- Closes the belly of an inspection quadcopter and carries two battery packs and four sensors; 8,000 a year.
- Datum: centre of the frame's flat underside, x right, y forward, z up.
- Frame threads: M2.5 at (±66.5, −41) and (±13, 112).
- Leg brackets lie on planes that start at x = ±63.4 and lean inward 1° going down.
- Packs: 59.2 wide, 80.6 high, 130 mm long, 0.88 kg each, lower edges rounded 8 mm. Width and length hold at mid-height; sides and ends narrow by 0.7° above and below it. Centres x = ±30.8, undersides z = −81, y from −89.3 to 40.7. They slide out rearward.
- Sensors look down at y = 55: 8 mm barrels at x = ±28, 14 mm at x = ±11, ending at z = −83.
- A circuit board fills x = ±54, y 44 to 97, down to z = −55 with its plugs. Its two front corners are cut off by 14 mm each way.
- Keep clear: camera carrier from y = 111 below z = −14; swinging camera arms below z = −86.
- Cooling air: 400 mm² of inlet ahead of the packs.
- Landings of 2.5 g, rain, −20 to +45 °C.

The packs press on the floor with 2 × 0.88 × 2.5 × 9.81 = 43 N in a hard landing. Their centre lies near the rear fixings, so each rear ear takes about 19 N. The screw stands 3 mm outside the wall, which gives about 4 MPa in a 10 × 3 mm ear.

Glass-filled nylon, injection moulded, forms the deep tray, sensor seats and ears in one shot. Walls are 2 mm. The sides draft 1°, so they lie flush with the leg brackets' planes and release from the mould.

The rear is open and the packs stand out there for the hand. At its edge the floor ramps down 1.3 mm over 5 mm to lead them in. A divider 46 mm high keeps them apart, and a low wall stands at their front.

Thirteen slots, 3 mm wide, open about 480 mm² before their mesh is fitted. To keep 400 mm², the mesh must leave at least 83 % open: 0.2 mm wire at 2.5 mm pitch leaves (2.3 / 2.5)² = 85 %, or about 406 mm². Collars 4 mm high on the floor hold the sensor barrels. Five rubbing strips stand 0.8 mm proud underneath.

CAD program (CadQuery, mm):

```python
"""Lower shell."""

import math
import cadquery as cq

DRAFT = 1  # degrees, on cast and moulded walls
GLUE = 0.1  # added to the diameter of the sensors' seats for the bond
SIDES = (1, -1)
CLEAR = {2: 2.2, 2.5: 2.8, 3: 3.4, 4: 4.5}  # clearance holes
FRAME_H = 33
FRAME_X = 64
TAIL_Y = -88
BULGE_X = 72
BOSS_IN = 5.5
EAR_SCREWS = [(BULGE_X - BOSS_IN, -41), (13, 112)]
EYE_D = 8
EYE_L = 6
BAY_H, BAY_WALL, BAY_R, BAY_Y, BAY_CHIN = 83, 2, 9, (-86, 107), (40, 14)
BAY_NOSE, DIVIDER, EAR_T = (45, 84), 1.6, 3
BAY_LEAD_IN = (5, 1.3)  # ramp at the mouth of the floor
BELLY_Y, BELLY_EYE, SONAR_X, SONAR_D, VENT_Y = 55, 28, 11, 14, (68, 78)  # the sensors look down behind the gimbals' sweep
PACK_L = 130
PACK_X = 30.8
PACK_Y = TAIL_Y - 1.3


def tan(degrees):
    return math.tan(math.radians(degrees))


def both_sides(points):
    return [(side * x, y) for x, y in points for side in SIDES]


def level(z):
    """A horizontal workplane at a height."""
    return cq.Workplane("XY", origin=(0, 0, z))


BAY_X = FRAME_X - FRAME_H * tan(DRAFT)
BAY_FLOOR, STRIP_H = BAY_WALL - BAY_H, 0.8
BAY_MOUTH = cq.Plane(origin=(0, BAY_Y[0], 0), xDir=(1, 0, 0), normal=(0, 1, 0.04))


def bay_body(wall=0):
    """The lower shell's form, or with a wall its room, from the frame's underside down. It runs on past the open rear."""
    half = [(BAY_X, BAY_Y[0] - 30), (BAY_X, BAY_NOSE[1]), (BAY_NOSE[0], BAY_Y[1])]
    outline = level(0).polyline([*half, *[(-x, y) for x, y in half[::-1]]]).close()
    if wall:
        outline = outline.offset2D(-wall, "intersection")
    down, back = BAY_CHIN
    chin = cq.Plane(origin=(0, BAY_Y[1], -down), xDir=(1, 0, 0), normal=(0, BAY_H - down, -back))
    return (
        outline.extrude(wall - BAY_H, taper=DRAFT)
        .cut(cq.Workplane(chin).workplane(offset=-wall).rect(200, 200).extrude(60))
        .edges()
        .filter(lambda e: e.Center().z < -1 and e.Center().y > BAY_Y[0] - 20)
        .fillet(BAY_R - wall)
    )


def bay_lead_in():
    (length, drop), mouth = BAY_LEAD_IN, BAY_Y[0] + BAY_H * BAY_MOUTH.zDir.z
    return (
        cq.Workplane("YZ")
        .polyline([
            (mouth - length, BAY_FLOOR - 2 * drop),
            (mouth + length, BAY_FLOOR),
            (mouth + length, BAY_FLOOR + BAY_R),
            (mouth - length, BAY_FLOOR + BAY_R),
        ])
        .close()
        .extrude(BAY_X - BAY_R, both=True)
    )


shell = bay_body().cut(bay_body(BAY_WALL)).cut(bay_lead_in())
shell = shell.cut(cq.Workplane(BAY_MOUTH).rect(400, 400).extrude(-100))  # the packs stand out at the rear

front = PACK_Y + PACK_L
divider = (
    level(BAY_FLOOR - 1)
    .center(0, BAY_Y[0] + 12)
    .rect(DIVIDER + 0.8, front - BAY_Y[0] - 12, centered=(True, False))
    .extrude(47, taper=0.5)
)
stop = (
    level(BAY_FLOOR - 1)
    .center(0, front - 0.2)
    .rect(2 * (PACK_X + 18), DIVIDER + 0.2, centered=(True, False))
    .extrude(15, taper=0.5)
)  # the packs' stop
shell = shell.union(divider).union(stop)

(x, y), (u, v) = EAR_SCREWS
ears = (
    cq.Sketch()
    .push(both_sides([((BAY_X - 1 + x + 4.4) / 2, y)]))
    .rect(x + 4.4 - (BAY_X - 1), 10)
    .reset()
    .push(both_sides([(u, (BAY_Y[1] - 1 + v + 4) / 2)]))
    .rect(10, v + 4 - (BAY_Y[1] - 1))
    .reset()
    .vertices()
    .fillet(1)
    .reset()
)
shell = shell.union(level(0).placeSketch(ears).extrude(-EAR_T, taper=DRAFT))
shell = shell.cut(level(0).pushPoints(both_sides(EAR_SCREWS)).circle(CLEAR[2.5] / 2).extrude(-EAR_T))

for x, d in ((BELLY_EYE, EYE_D), (SONAR_X, SONAR_D)):  # seats of the downward cameras and the sonar
    seats = both_sides([(x, BELLY_Y)])
    shell = shell.union(
        level(BAY_FLOOR - 1).pushPoints(seats).circle((d + 3.4) / 2).extrude(EYE_L - BAY_WALL + 1, taper=DRAFT)
    )
    shell = shell.cut(level(-BAY_H).pushPoints(seats).circle((d + GLUE) / 2).extrude(EYE_L))

vents = (
    level(-BAY_H)
    .center(0, (VENT_Y[0] + VENT_Y[1]) / 2)
    .rarray(7, 1, 13, 1)
    .slot2D(VENT_Y[1] - VENT_Y[0] + 3, 3, 90)
    .extrude(BAY_WALL)
)  # air inlet; its mesh is left off
shell = shell.cut(vents)

strip_y = (BAY_Y[0] + 20, front - 6)
strips = (
    level(0.5 - BAY_H)
    .center(0, (strip_y[0] + strip_y[1]) / 2)
    .rarray(21, 1, 5, 1)
    .slot2D(strip_y[1] - strip_y[0] + 4, 4, 90)
    .extrude(-STRIP_H - 0.5, taper=20)
)  # rubbing strips
shell = shell.union(strips)

result = shell
```
